- Joins a dinosaur's eyeball to the skull. Its front end is seen from outside as the pupil.
- Datum: the eyeball's centre; the line of sight points forward.
- Eyeball: radius 48 mm, with a 26.3 mm bore along the line of sight. Its back is cut flat 14 mm behind the centre.
- Skull: a round steel bar, 12 mm across, on the line of sight. It ends 8 mm behind the centre.
- A 4 mm steel spindle for the eyelids crosses at the centre, square to the line of sight.
- Light loads: lid movement and a prodding finger.
- Sun and rain reach the front.
- Two per figure, 80 a year.

One piece has to be socket, spindle holder and visible pupil. At 80 a year, with a domed end and crossing holes, resin printing makes it without a tool, and smooth enough for black paint.

The peg is 26 mm across, which leaves 0.15 mm all round in the eyeball for glue. Its front is cut to the eyeball's own 48 mm radius, so the pupil lies flush. It runs back to 40 mm behind the centre, which gives 32 mm of grip on the bar in a 12.3 mm bore; the bar's end stops at the bottom and sets the eye's depth. The wall round the bar is 6.8 mm.

The spindle's 4.2 mm hole stays 5.9 mm clear of that bore. The black front gets hot in direct sun, so softening is still to be tested.

The part in CadQuery (millimetres):

```python
"""Eye peg. Carries the eyeball on the eye bar; its end shows as the pupil.

The origin is the eyeball's centre. The line of sight, forward in the brief, is +Z here; the spindle lies along X.
"""

import cadquery as cq

EYE_R = 48
EYE_BAR = ("round", 12, 12, 0)
SPINDLE_D = 4
PEG_D = 26

eye_bar_bore = cq.Workplane("XY", origin=(0, 0, -48)).circle(EYE_BAR[1] / 2 + 0.15).extrude(40)
spindle_hole = cq.Workplane("YZ").circle(SPINDLE_D / 2 + 0.1).extrude(PEG_D, both=True)

result = (
    cq.Workplane("XY", origin=(0, 0, -40))
    .circle(PEG_D / 2)
    .extrude(EYE_R + 50)
    .intersect(cq.Workplane("XY").sphere(EYE_R))
    .cut(eye_bar_bore)
    .cut(spindle_hole)
)
```
